Nine fan blades stand on a spinning plate with their lower ends open. This part closes them, so that air cannot slip from one passage to the next. Heights are from the housing floor, in mm.

- The blades end at 2.6. They are 0.95 thick there, curved back by 50 degrees, with centre lines from 18.3 to 32.9 radius. Each centre line is one arc that, seen from above, runs clockwise on its way out and has turned 29 degrees at 25.6 radius. The plate they stand on is PA6-GF30, 68 across.
- An inlet collar rises from the floor to 2.5, 32.4 across outside. Little air may leak back between it and this part.
- The floor must not be touched.
- 22,000 rpm, damp air.
- The joint to the blades is permanent.
- 60,000 a year.

A flat ring does the job, and the blades' material is the natural choice because the two are to be welded: PA6-GF30, injection moulded.

It is 68 mm across like the plate, 1.2 mm thick, and runs 1.7 mm above the floor. The eye is 33.2 mm across. That leaves 0.4 mm round the inlet collar, which reaches 0.8 mm up into it, so air leaking back has to pass a narrow ring gap.

Nine curved grooves, 0.3 mm deep and 1.05 mm wide, take the blade ends. They place the ring at the right turn and on centre before welding, and carry side load off the weld. The eye's edge on the blade side is rounded by 0.5 mm, where the air turns outward.

All detail lies on one face, so the tool is a plain two-part mould.

CAD program (CadQuery, mm):

```python
"""Impeller shroud. The housing floor is z = 39.3, and the blades are toward +z."""

from math import cos, radians, sin
import cadquery as cq

IMPELLER_R, EYE_R, BLADES, BLADE_SWEEP, SKIN = 34, 16.6, 9, 50, 1.2  # the fan makes 2900 Pa at 22000 rpm
Z_SHROUD = 41
GROOVE = 0.3


def blade(thickness, z):
    """Section of one backward-curved blade."""
    root, tip = EYE_R + 1.7, IMPELLER_R - 1.1
    path = [(r * cos(radians(turn)), r * sin(radians(turn))) for r, turn in ((root, 0), ((root + tip) / 2, -0.58 * BLADE_SWEEP), (tip, -BLADE_SWEEP))]
    return (
        cq.Workplane("XY", origin=(0, 0, z))
        .moveTo(*path[0])
        .threePointArc(path[1], path[2])
        .wire()
        .offset2D(thickness / 2, "arc")
    )


shroud = (
    cq.Workplane("XY", origin=(0, 0, Z_SHROUD))
    .circle(IMPELLER_R)
    .circle(EYE_R)
    .extrude(SKIN)
    .faces(">Z")
    .edges(cq.selectors.RadiusNthSelector(0))
    .fillet(0.5)
)

# the blades are welded into these grooves
groove = blade(1.05, Z_SHROUD + SKIN - GROOVE).extrude(GROOVE)
for i in range(BLADES):
    shroud = shroud.cut(groove.rotate((0, 0, 0), (0, 0, 1), i * 360 / BLADES))

result = shroud
```
